The wheel leg of our field robot is a steel channel with a 6.35 mm web. Two gussets stand on the web's wheel side, and where they end they try to bend it. Please stiffen that place.

Heights are from the ground, widths from the web's centre line.
- The gussets are 6.35 mm plates with inner faces at ±62. Their toes stand 40 mm out from the web and end at height 618.
- The web is flat to ±97. The channel's flanges, on its other face, are at about ±110.
- Each toe pushes or pulls square to the web with up to 4.4 kN.
- A sliding motor plate comes down to 621 between the gussets.
- The tyre turns below, with its crown at 580.

The leg is of steel and gets wet and muddy. One a leg, four legs, 80 a year.

The toes load the web between its flanges, so I lay a beam across it directly under them. It is a flat 12.7 mm plate of S355, laser cut and welded with its long edge to the web and its top against the toes.

It is 190 mm long, which stays on the flat of the web and reaches nearly to the flanges. It stands 40 mm out, the same as the toes, and keeps that depth to 8 mm beyond each gusset's inner face.

Between the gussets the bending is 4,400 N × 45 mm = 198 Nm. On a 12.7 by 40 mm section that is 58 MPa. The ends slope down to 12 mm; counting the rib alone, they see about 220 MPa.

With its top at 618 the rib is 3 mm below the motor plate. That leaves no room for a 5 mm weld on top: between the gussets, weld the rib to the web along its underside only, and close the top seam with a thin line of sealant against the wet. Its underside is at 605, 25 mm above the tyre.

The model, in CadQuery:

```python
"""Leg rib. Crosses the web under the gussets' toes.

x runs across the web from its centre line, y out from the web toward the wheel, z up; z = 0 is the middle of the rib's thickness, 611.65 above the ground.
"""

import cadquery as cq

T13 = 12.7
GUSSET_X = 62
DOUBLER, LEG_RIB = (190, 170), 40  # DOUBLER's first figure is the rib's length, and its second is not used here; LEG_RIB is how far the rib stands out

half = DOUBLER[0] / 2
result = (
    cq.Workplane("XY")
    .polyline([(-half, 0), (half, 0), (half, 12), (GUSSET_X + 12, LEG_RIB), (-GUSSET_X - 12, LEG_RIB), (-half, 12)])
    .close()
    .extrude(T13 / 2, both=True)
    .edges("|Z")
    .filter(lambda e: 1 < e.Center().y < LEG_RIB - 1)
    .fillet(5)
    .edges("|Z and >Y")
    .fillet(8)
)
```
